The job is to join a tool carousel's disc to its drive, concentric and without wobble.

The drive ends in a flange 80 mm across. The disc, an 8 mm aluminium plate with a 40 mm hole, must sit with its inner face 25 mm in front of that flange. Six M8 screws on a 63 mm circle come through the disc and go into the flange's threads.

Between disc and drive there is room up to a radius of 120 mm; the tool pockets reach in that far when they are fitted. The drive's housing starts 17 mm behind the flange's front face.

The drive gives up to 250 N m when it starts or stops the disc. Disc, pockets and twenty heavy tools weigh about 86 kg, so some 0.85 kN hangs on the joint. A little coolant mist reaches it.

Quantity: 400 a year.

Two centrings, two parallel faces and a distance of 25 mm between them: that is a turned part.

A recess 80 mm wide and 4 mm deep fits over the drive's flange. On the other side a 40 mm spigot enters the disc's hole by 6 mm, less than the disc's 8 mm, so it never stands out. The two centrings carry the weight if the screws should slip.

The disc is thin, so the hub backs it out to a diameter of 150 mm, not just the flange's 80 mm. From a rim 10 mm thick the hub thickens toward the middle in a cone. It stays 45 mm clear of the pockets.

The screws clamp disc and hub together onto the flange. At peak torque each has to hold 250 / 0.0315 / 6 = 1.3 kN by friction, which a tightened M8 does easily.

Aluminium 6061 is strong enough for that, quick to turn from a sawn slug, and needs no coating in mist.

CAD program (OpenSCAD, mm):

```openscad
// Carousel hub, about its axis. The front face of the drive's flange lies at z = -19, the drive above it and the disc below.

$fn = 192;

CLEARANCE = 9;  // M8
DISC_FACE = -44;
DISC_T = 8;
DISC_SCREWS = 6;
DISC_SCREW_LENGTH = 40;
DISC_SCREW_CIRCLE = 63;

// Clearance holes for the disc's screws, from their heads upwards
module disc_screw_holes() {
    for (k = [0 : DISC_SCREWS - 1])
        rotate([0, 0, 360 * k / DISC_SCREWS])
            translate([DISC_SCREW_CIRCLE / 2, 0, DISC_FACE - DISC_T + 3])
                cylinder(d = CLEARANCE, h = DISC_SCREW_LENGTH);
}

module hub() {
    difference() {
        rotate_extrude()
            polygon([
                [15, DISC_FACE - 6],
                [20, DISC_FACE - 6],
                [20, DISC_FACE],
                [75, DISC_FACE],
                [75, DISC_FACE + 10],
                [46, -24],
                [46, -15],
                [40, -15],
                [40, -19],
                [15, -19]
            ]);
        disc_screw_holes();
    }
}

hub();
```
